- A pair of these connects a jumping robot's foot to its two shins, one on each side of the shins' eyes.
- Datum: centre of the foot's hub, x forward, y up.
- Upper shin pin: 2 mm, at (2.9, 27.4). Lower shin pin: 2 mm, at (0.3, 13.6).
- Both eyes are 3 mm wide and turn between the pair, up to 39°.
- Root: held in the hub, with a 3 mm cross pin at (−0.6, 3.6).
- A toe-first landing sends 0.6 N m through the pair.
- The ankle should look slim on film. Some mass down here is welcome, as it steadies the robot's pitch.
- Dry room; 10 a year.

Each link takes half the landing moment, 300 N mm. A bar 3.4 mm wide and 1.21 mm thick has a modulus of 2.33 mm³, so it sees 129 MPa. Steel S355 bears that with a factor of 2.7, stays slim, and adds the mass that is wanted low down.

Being flat, the link is laser-cut from sheet. The outline swells to 4.4 mm round each shin pin, to make up for the hole, and to 5.4 mm at the root, with 2 mm blends between.

The laser leaves the holes under size. Both links are then drilled and reamed together in a jig, to 2.03 mm for the pins and 3.1 mm for the cross pin, so that the pair matches and the eyes run square. Tumbling takes off the burrs, and zinc plating keeps rust away.

The part in FreeCAD (millimetres):

```python
"""Ankle link. The hub at the origin."""

import math
import FreeCAD as App
import Part
from FreeCAD import Vector


def polar(length, angle):
    return Vector(length * math.cos(math.radians(angle)), length * math.sin(math.radians(angle)), 0)


def heading(way):
    return math.degrees(math.atan2(way.y, way.x))


def turned(point, angle):
    return App.Rotation(Vector(0, 0, 1), angle).multVec(point)


THIGH, THIGH_ANGLE = 108.5, 232.6
THIGH_TAIL = 8  # from C to K; it sets how far the foot turns, which keeps the centre of mass over the toes and leans the kick
SHIN_TOP, SHIN_ANGLE = Vector(-37.1, -92.8, 0), -64.5
SHIN, SHIN_EYE = 109, Vector(4, -2.4, 0)  # the eye, from the rod's lower end
BACK_SHIN_ANGLE = -61.2
BACK_SHIN_TUBE, BACK_SHIN_EYE = 99.5, Vector(6.5, -2.5, 0)  # the crank in its end lies between the ankle links
END_NECK = 4.5  # from a rod end's pin to its tube
A = Vector(26.5, -19, 0)
C = A + polar(THIGH, THIGH_ANGLE)
K = C + polar(THIGH_TAIL, THIGH_ANGLE)
SHIN_END = SHIN_TOP + polar(SHIN, SHIN_ANGLE)
BACK_SHIN_END = K + polar(END_NECK + BACK_SHIN_TUBE, BACK_SHIN_ANGLE)
L, M = SHIN_END + turned(SHIN_EYE, SHIN_ANGLE), BACK_SHIN_END + turned(BACK_SHIN_EYE, BACK_SHIN_ANGLE)
FREE = 2.03
EYE_D = 4.4
BOND = 0.1  # a socket is drilled this much wider than its rod
LINK_W, LINK_BLEND = 3.4, 2  # of the two ankle links, and where they swell to an eye
LINK_T = 1.21  # they are of steel sheet, to be so slim and bear a landing, and they give the foot the mass that checks the pitch in flight
LINK_WAIST, LINK_ROOT_D = Vector(-0.8, 8.5, 0), 5.4  # from the hub; each link's root lies in a slot of the hub
HUB = Vector(6.5, -223.2, 0)
TRIM_AT = Vector(-0.6, 3.6, 0)
TRIM_D = 3


def arc(centre, radius, start, end):
    """An arc from one angle to another, by way of their mean."""
    return Part.Arc(*[centre + polar(radius, angle) for angle in (start, (start + end) / 2, end)])


def link_holes():
    """Of an ankle link, from the hub: place and diameter."""
    return (L - HUB, FREE), (M - HUB, FREE), (TRIM_AT, TRIM_D + BOND)


def ankle_blank():
    """A slim bar with an eye at each pin, which flares to its root."""
    upper, lower = L - HUB, M - HUB
    shank, neck, root = heading(lower - upper), heading(LINK_WAIST - lower), heading(TRIM_AT - LINK_WAIST)
    mouth = math.degrees(math.asin(LINK_W / EYE_D))  # half the angle that a bar takes of an eye
    spread = math.degrees(math.acos((LINK_W - LINK_ROOT_D) / 2 / (TRIM_AT - LINK_WAIST).Length))

    # clockwise from the upper eye
    top = arc(upper, EYE_D / 2, shank - mouth, shank + mouth - 360)
    right = arc(lower, EYE_D / 2, shank + 180 - mouth, neck + mouth)
    bend = (root + spread - neck - 90) / 2
    corner = LINK_WAIST + polar(LINK_W / 2 / math.cos(math.radians(bend)), neck + 90 + bend)
    foot = arc(TRIM_AT, LINK_ROOT_D / 2, root + spread, root - spread)
    waist = arc(LINK_WAIST, LINK_W / 2, root - spread, neck - 90)
    left = arc(lower, EYE_D / 2, neck - mouth, shank - 180 + mouth)

    edges = [e.toShape() for e in (top, right, foot, waist, left)]
    ends = [(e.valueAt(e.FirstParameter), e.valueAt(e.LastParameter)) for e in edges]
    (top_a, top_b), (right_a, right_b), (foot_a, foot_b), (waist_a, waist_b), (left_a, left_b) = ends
    outline = Part.Wire([
        edges[0], Part.makeLine(top_b, right_a),
        edges[1], Part.makeLine(right_b, corner), Part.makeLine(corner, foot_a),
        edges[2], Part.makeLine(foot_b, waist_a),
        edges[3], Part.makeLine(waist_b, left_a),
        edges[4], Part.makeLine(left_b, top_a),
    ])
    blank = Part.Face(outline).extrude(Vector(0, 0, LINK_T))

    # where the outline has a kink
    kinks = [top_a, top_b, right_a, right_b, corner, left_a, left_b]
    middle = Vector(0, 0, LINK_T / 2)
    upright = [e for e in blank.Edges if any((e.CenterOfMass - k - middle).Length < 1e-3 for k in kinks)]
    return blank.makeFillet(LINK_BLEND, upright)


link = ankle_blank()
for at, diameter in link_holes():
    link = link.cut(Part.makeCylinder(diameter / 2, LINK_T + 2, at - Vector(0, 0, 1)))

result = link
Part.show(result)
```
